Where each detachable wing meets the foam centre body of a 4 kg drone, the body needs a hard face that passes 55 N of lift from the spars and survives repeated fitting; that makes 3,000 a year. The face fills a 3 mm deep recess that follows the wing section from its leading edge, 251 mm behind the nose, back to 541 mm, the section being 28 mm high and 19 mm deep about the chord at a third of its 445 mm length. Through it pass spar sleeves of 12 and 14 mm at 357 and 487 mm, both 7 mm above the chord, a locking tongue 30 x 6 mm standing on the chord at 431 mm with a 1.1 mm nut flange already under its outer end, and a servo socket 12 x 7 mm standing on the chord at 522 mm.

On a 14 mm sleeve, 55 N over 3 mm of thickness is 1.3 MPa. Plywood bears that easily; light bead foam doesn't. So the rib is 3 mm plywood, laser-cut, which gives the curved outline and every opening in one pass.

The sleeve holes are 0.3 mm oversize. The spars hold the sleeves in line while glue fills that play, so the laser's accuracy doesn't set the wing's angle.

The tongue's slot is 30.3 mm wide and reaches 1.5 mm below the chord. The rib is threaded on from outside after the tongue is in place, and this extra depth lets the nut's flange through. The socket's opening has the same 0.3 mm play. The outline follows the wing section and stops square at 541 mm, just behind the socket.

The model, in CadQuery:

```python
"""Body rib."""

import math
import cadquery as cq

GLUE = 0.05  # bond line round tubes and plates
PLY, THICK_PLY, RIB_PLAY = 3, 6, 0.3  # the play is filled with glue while the spars hold the sleeves in line
BODY_ROWS = [(0, 0, 790, 79, 87, 37, 1.0, 0.35), (20, 2, 790, 78, 87, 35, 0.97, 0.35), (40, 11, 783, 76, 85, 25, 0.87, 0.35),
             (60, 31, 762, 72, 82, 12, 0.8, 0.35), (80, 63, 742, 66, 76, 5, 0.85, 0.3), (100, 105, 727, 58, 66, 3.5, 1.0, 0.25),
             (120, 148, 716, 49, 51, 3, 1.12, 0.2), (140, 187, 707, 41, 37, 3, 1.22, 0.1), (160, 216, 700, 34, 27, 2.5, 1.3, 0.05),
             (180, 235, 697, 30, 22, 2, 1.35, 0), (205, 251, 696, 28, 19, 1.5, 1.35, 0)]
_, ROOT_LE, ROOT_TE, ROOT_TOP, ROOT_BOTTOM, EDGE, REFLEX, _ = BODY_ROWS[-1]
RIB_END = 541
MEMBER_YS = (274, 487)
SPAR_Z, FRONT_SPAR_Y, MAIN_SPAR_Y = 7, 357, MEMBER_YS[1]
FRONT_SLEEVE_D = 12
MAIN_SLEEVE_D = 14
BOLT_Y = 431
TONGUE_W = 30
ROOT_PLUG_Y = 522
ROOT_PLUG_W = 12
ROOT_PLUG_H = 7


def height(s, third, edge, reflex):
    """An aerofoil's height at the share s of its chord."""
    return math.sqrt(s) * (edge + (third * math.sqrt(3) - edge) * (1.5 * (1 - s)) ** reflex)


slot_w = TONGUE_W + RIB_PLAY
slot_low = -1.5
slot_high = THICK_PLY

shares = [(RIB_END - ROOT_LE) / (ROOT_TE - ROOT_LE) * (k / 11) ** 2 for k in range(1, 12)]
top = [(ROOT_LE + s * (ROOT_TE - ROOT_LE), height(s, ROOT_TOP, EDGE, REFLEX)) for s in shares]
bottom = [(ROOT_LE + s * (ROOT_TE - ROOT_LE), -height(s, ROOT_BOTTOM, EDGE, 1)) for s in shares]
points = top[::-1] + [(ROOT_LE, 0)] + bottom

rib = cq.Workplane("XY").moveTo(*points[0])
for k in range(0, len(points) - 2, 2):
    rib = rib.threePointArc(points[k + 1], points[k + 2])
rib = rib.close()
for y, d in ((FRONT_SPAR_Y, FRONT_SLEEVE_D), (MAIN_SPAR_Y, MAIN_SLEEVE_D)):
    rib = rib.moveTo(y, SPAR_Z).circle((d + RIB_PLAY) / 2)
rib = (
    rib.moveTo(BOLT_Y, (slot_low + slot_high) / 2)
    .rect(slot_w, slot_high - slot_low + 2 * GLUE)
    .moveTo(ROOT_PLUG_Y, ROOT_PLUG_H / 2)
    .rect(ROOT_PLUG_W + RIB_PLAY, ROOT_PLUG_H + RIB_PLAY)
    .extrude(PLY / 2, both=True)
)

result = rib
```
